The vertical slide of a router runs on two rails, each with two guide blocks. The slide's plate can't sit directly on the blocks: they stand 40 mm above the carriage, while a bearing housing between the rails, with its cap, stands 64 mm above it and must pass under the plate. Fill the difference on each rail.

Zero is the centre of the lower block; the upper one is 260 mm higher. A block is 48 mm wide, with a steel body 58 mm long. It has four M6 threads in a 35 mm square, and the screws come from the slide's plate. The housing reaches to 95 mm from the rail's centre line. With 500 N at the cutter, a lower block is pushed or pulled with about 0.8 kN. The part rides up and down with the slide. Two per machine, so 500 a year.

At least 24 mm is missing. A bar finished to 25.4 mm leaves 1.4 mm over the bearing housing's cap.

I make one bar for both blocks of a rail, not a pad under each, so the two blocks share a single thickness. It is 50.8 mm wide, a little more than the block, and 330 mm long. That carries it 6 mm past both steel bodies and stays far from the housing.

Eight plain 6.6 mm holes let the slide's screws pass right through into the blocks. The clamped stack is then pressed together directly at each block, and 0.8 kN doesn't part it.

It moves with the slide, so it is 6061 aluminium, a third of the weight of steel. Sawn bar alone isn't true enough: its thickness and flatness vary by tenths of a millimetre, and the blocks are preloaded and would bind under the plate. So both faces are milled, from 31.75 mm bar down to 25.4 mm, with a machine's two bars side by side in one clamping and equal within 0.03 mm. A drilling jig does for the holes.

The model, in build123d:

```python
"""Z riser.

x runs across the bar from the rail's centre line, y from the carriage toward the slide's plate, z up.
The lower block's centre is at z = 1620, and the bar lies on the blocks at y = 133.8.
"""

import copy
from functools import cache
from build123d import *

FAR = (0, 1, 0)
UP = (0, 0, 1)
CUT = Mode.SUBTRACT
BOTH = (-1, 1)
INCH = 25.4
METRIC = {3: (0.5, 3.4, 5.5, 6.5, 2.5), 4: (0.7, 4.5, 7, 8, 3), 5: (0.8, 5.5, 8.5, 10, 4), 6: (1, 6.6, 10, 11, 5), 8: (1.25, 9, 13, 15, 6), 10: (1.5, 11, 16, 18, 8)}
CAP = "ISO4762"
GUIDE = {30: (28, 26, 80, 8, 14, 45, 60, 97, 40, 10), 25: (23, 22, 60, 6, 13, 40, 48, 84, 35, 8)}
STACK = GUIDE[25][5]
BEDDING = 3
ARM_AT = 3060
HEAD_AT = 950
BLOCK_X = 140
CARRIAGE_Y = INCH + BEDDING + STACK
FACE_Y = CARRIAGE_Y + INCH
Z_RAIL_Z = 1275
Z_BLOCK_ZS = (1620, 1880)
SLIDE_Y = FACE_Y + STACK + INCH


def frame(origin, z=UP, x=None):
    return Plane(origin, x_dir=x, z_dir=z).location if x else Plane(origin, z_dir=z).location


def grid(xs, ys, zs):
    return [(x, y, z) for x in xs for y in ys for z in zs]


def about(middle, half):
    return (middle - half, middle + half)


def blocks_on(rails, stations):
    """Two guide blocks on each rail, the second turned round."""
    return [rail * Pos(x, 0, 0) * Rot(0, 0, turn) for rail in rails for x, turn in zip(stations, (0, 180))]


BED = Location()
ARM = Pos(0, ARM_AT, 0)
HEAD = ARM * Pos(HEAD_AT, 0, 0)
Z_RAILS = [HEAD * frame((s * BLOCK_X, FACE_Y, Z_RAIL_Z), FAR, UP) for s in BOTH]
Z_BLOCKS = blocks_on(Z_RAILS, [z - Z_RAIL_Z for z in Z_BLOCK_ZS])


class Screws:
    """Like screws: the points where their heads bear, in each of the frames, the way out, and how deep they lie behind an access hole."""

    sets = []

    def __init__(self, name, d, length, out, points, *frames, kind=CAP, deep=0):
        self.name, self.d, self.length, self.kind, self.deep, self.frames = name, d, length, kind, deep, frames or (BED,)
        self.own = [frame(p, out) for p in points]
        self.places = [f * p for f in self.frames for p in self.own]
        self.enter()

    def enter(self):
        """Sets of one name are numbered on from each other."""
        before = sum(len(other.places) for other in self.sets if other.name == self.name)
        self.copies = [f"{self.name}-{before + k + 1}" for k in range(len(self.places))]
        self.sets.append(self)

    def only(self, *indices):
        """Those in some of the frames."""
        some = copy.copy(self)
        some.places = [self.frames[k] * p for k in indices for p in self.own]
        return some

    def seen(self, origin=None):
        """The places about the origin of a piece: their own frame's, if none is given."""
        return self.own if origin is None else [origin.inverse() * p for p in self.places]


def block_holes(size, above):
    half = GUIDE[size][8] / 2
    return grid(about(0, half), about(0, half), [GUIDE[size][5] + above])


Z_BLOCK_SCREWS = Screws("Z block screw", 6, 50, UP, block_holes(25, 2 * INCH - 8), *Z_BLOCKS)


def block(xs, ys, zs, mode=Mode.ADD):
    with Locations((sum(xs) / 2, sum(ys) / 2, sum(zs) / 2)):
        Box(abs(xs[1] - xs[0]), abs(ys[1] - ys[0]), abs(zs[1] - zs[0]), mode=mode)


def sink(places, d, depth):
    with Locations(*places):
        Cylinder(d / 2, depth, align=(Align.CENTER, Align.CENTER, Align.MAX), mode=CUT)


def clear(screws, origin=None, sunk=0):
    """Clearance holes, with counterbores so deep."""
    hole, head = METRIC[screws.d][1], METRIC[screws.d][3]
    if sunk:
        with Locations(*[p * Pos(0, 0, sunk) for p in screws.seen(origin)]):
            CounterBoreHole(hole / 2, head / 2, sunk, screws.length + sunk)
    else:
        sink(screws.seen(origin), hole, screws.length)


@cache
def make_z_riser():
    with BuildPart() as p:
        block(about(0, INCH), (SLIDE_Y - INCH, SLIDE_Y), (Z_BLOCK_ZS[0] - 35, Z_BLOCK_ZS[1] + 35))
        clear(Z_BLOCK_SCREWS, HEAD * Pos(BLOCK_X, 0, 0))
    return p.part


result = make_z_riser()
```
